The roller of a robot vacuum cleaner comes out for cleaning. Its driven end is a square plug; the other end needs a bearing support that comes out with it. That's your part.

Measure from the roller's axis and from the end of its blades. A 5 mm journal reaches 6.5 mm past the blades and carries a 5 × 11 × 5 ball bearing, from 1.5 to 6.5, against a 6.6 mm shoulder. The housing around it is open below. Inside, its top is 20 mm above the axis, its rear wall 24 behind and its front wall 20 ahead, both leaning outward by 0.9° toward the opening, with the top front corner rounded to 20 mm radius. The snap-on guard below has its top face 15 mm below the axis, and on it lugs with a slot between them, from 0.6 to 3 mm past the blades.

To free the square, roller and support slide 7.2 mm outward; the housing's end wall is 16.5 mm past the blades. Floor drag on the roller peaks at 10.5 N. Hair and grit everywhere. 50,000 a year.

The support should slip in from below, stay upright and keep hair out of the bearing.

A 2 mm plate follows the inside of the housing with 0.25 mm of room. The housing keeps it from turning, and the guard's slot holds it endways with 0.2 mm each side. It needs no screw, so the owner needs no tool.

A 14.6 mm boss on the outer side holds the bearing in a seat 0.08 mm under size. The boss is blind, so hair can't enter from outside. On the roller's side the seat's mouth is 11.25 mm wide, and alone would leave a gap of 2.3 mm round the 6.6 mm shoulder, open to the bearing. So a felt ring of 11.4 mm outside, 6.5 bore and 1.5 thick goes on the shoulder before the bearing, and fills the space between roller and bearing. The mouth squeezes it by 0.15 mm and the shoulder stretches it by 0.1, which shuts the gap at both edges. The ring is a piece of its own, cut from sheet, so the model below shows only the cap. Behind the outer ring an 8.5 mm recess, 0.4 deep, keeps the inner ring and shaft end from rubbing.

The boss ends 8.2 mm past the blades. Adding the 7.2 mm slide makes 15.4, inside the 16.5 available.

Nylon 6 stands the pressed ring and traces of its oil. It is injection moulded, drawn along the axis.

The model, in FreeCAD:

```python
"""Idle cap. Its z runs outward along the roller, x forward and y up.

The roller's axis is at x = 6, y = 19, and its blades end at z = 83.5.
"""

import math
import FreeCAD as App
import Part
from FreeCAD import Vector

DRAFT = 0.7
GRIP = 2.4
PRESS = 0.08
ROLLER_Y = 6
ROLLER_D = 38
ROLLER_X = (-75.5, 83.5)
ROLLER_Z = ROLLER_D / 2
HOUSING_Y = (-20, 28)
HOUSING_LOW_Z = 4
HOUSING_TOP_Z = 41


def housing_section(by, z):
    """The housing across the roller, shrunk by 'by': x is forward and y up."""
    (y0, y1), top, lean = HOUSING_Y, HOUSING_TOP_Z - by, 0.015
    r = y1 - ROLLER_Y - by
    low_back = Vector(y0 + by - lean * 12, HOUSING_LOW_Z, z)
    top_back = Vector(y0 + by + lean * 26, top, z)
    arc_top = Vector(ROLLER_Y, ROLLER_Z + r, z)
    arc_mid = Vector(ROLLER_Y + r * math.sqrt(0.5), ROLLER_Z + r * math.sqrt(0.5), z)
    arc_front = Vector(ROLLER_Y + r, ROLLER_Z, z)
    low_front = Vector(ROLLER_Y + r + lean * 15, HOUSING_LOW_Z, z)
    edges = [
        Part.makePolygon([arc_front, low_front, low_back, top_back, arc_top]),
        Part.Arc(arc_top, arc_mid, arc_front).toShape(),
    ]
    return Part.Face(Part.Wire([e for s in edges for e in s.Edges]))


def seat(d, mouth, floor, x=0, y=0):
    """A bore that grips: straight at its floor, with a drafted lead-in before."""
    grip = floor - GRIP
    lead_in = Part.makeCone(d / 2 + 0.05 * (grip - mouth), d / 2, grip - mouth, Vector(x, y, mouth))
    return lead_in.fuse(Part.makeCylinder(d / 2, GRIP, Vector(x, y, grip)))


x = ROLLER_X[1] + 0.8
cap = housing_section(2.25, x).extrude(Vector(0, 0, 2))
boss = Part.makeCone(14.6 / 2, 14.6 / 2 - 5.4 * math.tan(math.radians(DRAFT)), 5.4, Vector(ROLLER_Y, ROLLER_Z, x + 2))
cap = cap.fuse(boss).removeSplitter()
cap = cap.cut(seat(11 - PRESS, x, x + 5.7, ROLLER_Y, ROLLER_Z))  # its mouth also takes the rim of a felt ring, 11.4 x 6.5 x 1.5
cap = cap.cut(Part.makeCylinder(8.5 / 2, 6.1, Vector(ROLLER_Y, ROLLER_Z, x)))

result = cap.removeSplitter()
Part.show(result)
```
